- Needed: 1,000 a year, one per robot.
- Carries the vertical shaft on which a robot's 1.6 kg head turns 45 degrees each way, and ends that travel a few degrees later.
- Datum: top face of a 3 mm bridge plate, on the shaft's axis, z up.
- Bridge: 40.7 mm locating hole; four M3 screws from below on a 49 mm circle.
- Two 6805 bearings (25 × 37 × 7 mm): the lower from z −2.5, the upper ending at z 40. Outer rings tight.
- Shaft: 62 mm flange from z 41. A 4 mm pin hangs from it at radius 22.5 mm, down to z 36; with the head straight ahead, it stands midway between two of the bridge's screws.
- Body shell round the neck: 78 mm hole.
- Neck servo, on the bridge beside the housing: the near side of its case is 28 mm from the axis, from z 0 to 36.
- Loads: 15 N m tilting from a hand on the head; 9.8 N m of motor torque against the end of travel.

Both bearing seats must share one axis, so I turn the housing from 6061-T6. The seats are 36.99 mm, 0.01 mm tight. Between them the bore is 34 mm, which gives each outer ring a 1.5 mm shoulder. The bearings' centres are 35.5 mm apart, so the 15 N m puts 15/0.0355 = 420 N on each seat.

A 40.5 mm spigot, 2.5 mm long, centres the housing in the bridge. The 55 mm flange is 12 mm thick, enough for blind M3 threads 7 mm deep. It clears the servo by 28 − 27.5 = 0.5 mm, so it can't grow on that side.

The stop is milled into the top face: an arc slot 4.5 mm wide and 4.5 mm deep, through which the pin's centre runs about 49 degrees each way. At full motor torque the pin pushes with 9.8/0.0225 = 436 N, which is 27 MPa on its 4 × 4 mm contact. The 53 mm body leaves 1.75 mm of wall on either side of the slot.

CAD program (OpenSCAD, mm):

```openscad
// Yaw housing.

$fn = 96;

PITCH = 0.5;  // M3, ISO 261
EDGE = 0.4;
YAW_RANGE = [-45, 45];
OVERRUN = 4;
BEARING_OUTSIDE = 37;
BEARING_WIDE = 7;
SEAT_GRIP = 0.01;
SPIGOT = 2.5;
STOP_SLOT = 4.5;
STOP_SLOT_DEEP = 4.5;

// Yaw housing: diameters and lengths; stop is a radius
spigot = 40.5;
flange = 55;
flange_long = 12;
body = 53;
long = 40;
bore = 34;
pcd = 49;
stop = 22.5;

seat = BEARING_OUTSIDE - SEAT_GRIP;
eps = 0.01;

function polar(radius, degrees) = radius * [cos(degrees), sin(degrees)];

function unit(v) = v / norm(v);

// The size of a corner's chamfer; inner corners stay sharp.
function chamfer(before, p, after, edge) =
    cross(p - before, after - p) > 0
        ? floor(min(edge, norm(p - before) / 3, norm(after - p) / 3) * 10 + 0.01) / 10
        : 0;

function corner(before, p, after, size) =
    size > 0 ? [p + unit(before - p) * size, p + unit(after - p) * size] : [p];

// A turned piece from half its section, counterclockwise; every outer corner is chamfered, the bore's shoulders too.
module turned(rim, edge = EDGE) {
    n = len(rim);
    rotate_extrude($fn = 192)
        polygon([
            for (i = [0 : n - 1])
                let (before = rim[(i + n - 1) % n], p = rim[i], after = rim[(i + 1) % n])
                    each corner(before, p, after, chamfer(before, p, after, edge))
        ]);
}

// A blind hole with the point of its drill.
module drilled(d, deep) {
    translate([0, 0, -eps])
        cylinder(d = d, h = deep + eps);
    translate([0, 0, deep - eps])
        cylinder(d = d, h = eps);
    translate([0, 0, deep])
        cylinder(d1 = d, d2 = 0, h = d / 2 * tan(31));
}

// A blind tapped hole, drilled three pitches deeper than its thread.
module tapped(d, deep) {
    translate([0, 0, -eps])
        cylinder(d = d, h = deep + eps);
    drilled(d - PITCH, deep + 3 * PITCH);
}

// The arc in which a stop pin runs.
module stop_slot(radius, half, wide = STOP_SLOT) {
    steps = 48;
    polygon(concat(
        [for (k = [0 : steps]) polar(radius + wide / 2, half * (2 * k / steps - 1))],
        [for (k = [1 : steps - 1]) polar(radius, half) + polar(wide / 2, half + 180 * k / steps)],
        [for (k = [0 : steps]) polar(radius - wide / 2, half * (1 - 2 * k / steps))],
        [for (k = [1 : steps - 1]) polar(radius, -half) + polar(wide / 2, 180 - half + 180 * k / steps)]
    ));
}

// Half the angle of the slot in which the stop pin runs.
stop_arc = (YAW_RANGE[1] - YAW_RANGE[0]) / 2 + OVERRUN;

// Two bearing seats with a shoulder between them, four tapped holes, and the stop's slot about +x.
module housing() {
    difference() {
        turned([
            [spigot / 2, -SPIGOT],
            [spigot / 2, 0],
            [flange / 2, 0],
            [flange / 2, flange_long],
            [body / 2, flange_long],
            [body / 2, long],
            [seat / 2, long],
            [seat / 2, long - BEARING_WIDE],
            [bore / 2, long - BEARING_WIDE],
            [bore / 2, BEARING_WIDE - SPIGOT],
            [seat / 2, BEARING_WIDE - SPIGOT],
            [seat / 2, -SPIGOT]
        ]);

        for (k = [0 : 3])
            rotate([0, 0, 45 + 90 * k])
                translate([pcd / 2, 0, 0])
                    tapped(3, 7);

        translate([0, 0, long - STOP_SLOT_DEEP])
            linear_extrude(STOP_SLOT_DEEP + eps)
                stop_slot(stop, stop_arc);
    }
}

housing();
```
